- Carries the upper rotor of a toy helicopter on the end of a thin steel shaft.
- It goes on last, from above, when the gears below are already closed in: no pressing or hammering.
- Datum: the blade holder's tilt axis, z = 0, on the mast; mm.
- Shaft: 1.2 dia, top at z 8.0, with a notch from z 5 to 7 whose flat lies 0.4 from the axis and faces −y.
- A rotating tube below ends at z −6.
- Holder: 3.9 high, tilts ±13.3° about a level axis at −40° from x; central hole 3.8 × 4.7, then 1.7 dia seats reaching 3.05 from the mast.
- Stabiliser bar along x, teetering ±21° about y at z 10: ring 2.6 thick, hole 4.5 along x and 4.0 along y, whose ends stop it on this part. An arch on the bar clears z 16.7.
- Its pins: steel, 0.8 dia × 2, inner half knurled to 0.84.
- Lift 0.19 N; torque 2.3 mN·m steady, 9.8 blocked.
- Quantity: 500,000 a year.

Because nothing may be pressed home here, the hub slips on and is locked from the side. The bore is 1.24 mm, closed at z 8 so that the shaft's end sets the height, and widened at its mouth to find the shaft.

A 1.2 mm set screw bears in the notch, so it holds against lift as well as torque. The 3.3 mm body alone would give it about 1 mm of thread. A boss reaching 2.7 mm from the axis gives 2.1 mm, though the screw's pointed end leaves only 1.3 mm of full thread. How well that thread stands the blocked torque has to be tested.

PA6 suits the small threads and bearing stubs. The 1.5 mm stubs carry the holder. The 3.3 mm body is also the size that stops the ring at 21°.

Above the shaft the hub is solid, so the two pin seats, 0.78 mm across, end in full material 1.0 mm from the axis. The top is at z 12.5, well under the arch.

The model, in CadQuery:

```python
"""Upper hub. Its set screw, on the -y side, bears in the shaft's notch."""

import math
import cadquery as cq

SHAFT_D = 1.2
SHAFT_Z = (16.0, 100.0)
FINE_PRESS = 0.02
UPPER_Z = 92.0
LINK_L = 10.0
PHASE = 40  # flybar to holder, in plan
HUB_D = 3.3
HUB_FOOT = -4.2
HUB_FOOT_D = 3.7
HUB_FOOT_H = 1.2
UPPER_HUB_TOP = 12.5
EYE_Z = 6.0
EYE_D = 3.6
EYE_OUT = 2.7
HUB_SLIP = 0.04
HOLDER_STUB_D = 1.5
STUB_OUT = 2.9
TEETER_PIN_D = 0.8
TEETER_PIN_IN = 1.0
TEETER_BOSS_D = 2.0
RING_HOLE_W = 4.0
DRAFT = 1
PLAY = 0.1
PILOT_D = 0.95


def polar(r, degrees):
    return r * math.cos(math.radians(degrees)), r * math.sin(math.radians(degrees))


def post(at, way, length, d):
    """A drafted boss along way that is d across at its start."""
    r_end = d / 2 - length * math.tan(math.radians(DRAFT))
    return cq.Workplane(obj=cq.Solid.makeCone(d / 2, r_end, length, cq.Vector(*at), cq.Vector(*way)))


def upper_hub_bore():
    """A slip fit on the shaft's end, on which the hub stops."""
    r, top = (SHAFT_D + HUB_SLIP) / 2, SHAFT_Z[1] - UPPER_Z
    return (
        cq.Workplane("XZ")
        .polyline([(0, HUB_FOOT - 0.5), (r + 0.3, HUB_FOOT - 0.5), (r + 0.3, HUB_FOOT), (r + 0.07, HUB_FOOT + 0.4), (r, top - 5), (r, top), (0, top)])
        .close()
        .revolve(360, (0, 0, 0), (0, 1, 0))
    )


def teeter_pin_seat(floor):
    r, face = (TEETER_PIN_D - FINE_PRESS) / 2, (RING_HOLE_W - PLAY) / 2
    return (
        cq.Workplane("XY", origin=(0, 0, LINK_L))
        .polyline([(0, floor), (r, floor), (r, face - 0.1), (r + 0.1, face), (0, face)])
        .close()
        .revolve(360, (0, 0, 0), (0, 1, 0))
    )


def hub(top, sense):
    """The bosses of the flybar's pins lie along y; the holder's stubs trail x by PHASE."""
    face, way = (RING_HOLE_W - PLAY) / 2, polar(1, -sense * PHASE)
    body = (
        cq.Workplane("XY", origin=(0, 0, HUB_FOOT))
        .circle(HUB_D / 2)
        .extrude(top - HUB_FOOT)
        .faces(">Z")
        .edges()
        .fillet(0.3)
    )
    foot = cq.Workplane("XY", origin=(0, 0, HUB_FOOT)).circle(HUB_FOOT_D / 2).extrude(HUB_FOOT_H)
    bosses = cq.Workplane("XZ", origin=(0, 0, LINK_L)).circle(TEETER_BOSS_D / 2).extrude(face, both=True)
    stubs = (
        cq.Workplane(cq.Plane(origin=(0, 0, 0), xDir=(0, 0, 1), normal=(*way, 0)))
        .circle(HOLDER_STUB_D / 2)
        .extrude(STUB_OUT, both=True)
    )
    return body.union(foot).union(bosses).union(stubs)


pilot = cq.Workplane("XZ", origin=(0, 0, EYE_Z)).circle(PILOT_D / 2).extrude(EYE_OUT)
seat = teeter_pin_seat(TEETER_PIN_IN)

result = (
    hub(UPPER_HUB_TOP, 1)
    .union(post((0, 0, EYE_Z), (0, -1, 0), EYE_OUT, EYE_D))
    .union(post((0, 0, EYE_Z), (0, 1, 0), HUB_D / 2 + 0.2, EYE_D))
    .cut(upper_hub_bore())
    .cut(pilot)
    .cut(seat)
    .cut(seat.mirror("XZ"))
)
```
